A truck crane's boom is a light box tube, pushed up from below by a jack. A tie over its top has to relieve the tube where the jack pushes. Distances run forward from the boom's pivot.

- The tube's top is flat for 58 mm of its 70 mm width and runs from −45 to 935. Its wall is 4 mm.
- Above the jack, centred at 317, stands a post 30 mm square and 72 mm high, over which the tie passes.
- The tie's estimated pull is 25 kN at full load, and 40 kN when the crane is overloaded.
- It is fixed to tube and post for good, and coated with them.
- The boom should stay light.
- 1,500 a year.

A flat strip does this job, since it only pulls. At 40 × 5 mm it has 200 mm², so 40 kN gives 200 MPa, well within S355. The 40 mm width leaves 9 mm of flat tube on each side for the weld.

The strip is laser cut and gets four shallow bends with a 10 mm inside radius. Each end has a foot that lies on the tube for at least 55 mm. A 4 mm fillet along both sides and the end of a foot has 150 mm of length and 424 mm² of throat, so it sees 94 MPa.

The crown is flat for 47 mm, which leaves room for a bead round the 30 mm post. The feet end at −13 and 895, so the tie spans nearly the whole tube and relieves it on both sides of the jack.

The part in FreeCAD (millimetres):

```python
"""Truss strap."""

import math

import FreeCAD as App
import Part
from FreeCAD import Vector

RAM_AT = 317
POST_H = 72
STRAP_W, STRAP_T, STRAP_R, STRAP_REAR, STRAP_FRONT, STRAP_FOOT, STRAP_CROWN = 40, 5, 10, -13, 895, 57, 50


def strap_corners():
    """The middle of the strap's thickness, above the boom's top."""
    low, high = STRAP_T / 2, POST_H + STRAP_T / 2
    return [(STRAP_REAR, low), (STRAP_REAR + STRAP_FOOT, low), (RAM_AT - STRAP_CROWN / 2, high),
            (RAM_AT + STRAP_CROWN / 2, high), (STRAP_FRONT - STRAP_FOOT, low), (STRAP_FRONT, low)]


def strap_side(side):
    """The edges of the strap's top (side = 1) or underside (side = -1), from rear to front."""
    corners = [Vector(x, -STRAP_W / 2, z) for x, z in strap_corners()]
    bend = STRAP_R + STRAP_T / 2
    to_side = Vector(0, 0, side * STRAP_T / 2)
    edges = []
    last = corners[0] + to_side
    for before, corner, after in zip(corners, corners[1:], corners[2:]):
        back = (before - corner).normalize()
        ahead = (after - corner).normalize()
        inward = (back + ahead).normalize()
        half = back.getAngle(ahead) / 2
        centre = corner + inward * (bend / math.sin(half))
        # the side that faces the bend's centre gets the smaller radius
        radius = bend - math.copysign(STRAP_T / 2, side * inward.z)
        start = centre + (corner + back * (bend / math.tan(half)) - centre) * (radius / bend)
        end = centre + (corner + ahead * (bend / math.tan(half)) - centre) * (radius / bend)
        edges.append(Part.LineSegment(last, start).toShape())
        edges.append(Part.Arc(start, centre - inward * radius, end).toShape())
        last = end
    edges.append(Part.LineSegment(last, corners[-1] + to_side).toShape())
    return edges


rear_end, front_end = [
    Part.LineSegment(Vector(x, -STRAP_W / 2, 0), Vector(x, -STRAP_W / 2, STRAP_T)).toShape()
    for x in (STRAP_REAR, STRAP_FRONT)
]
outline = Part.Wire(strap_side(1) + [front_end] + strap_side(-1)[::-1] + [rear_end])

strap = Part.Face(outline).extrude(Vector(0, STRAP_W, 0))

result = strap
Part.show(result)
```
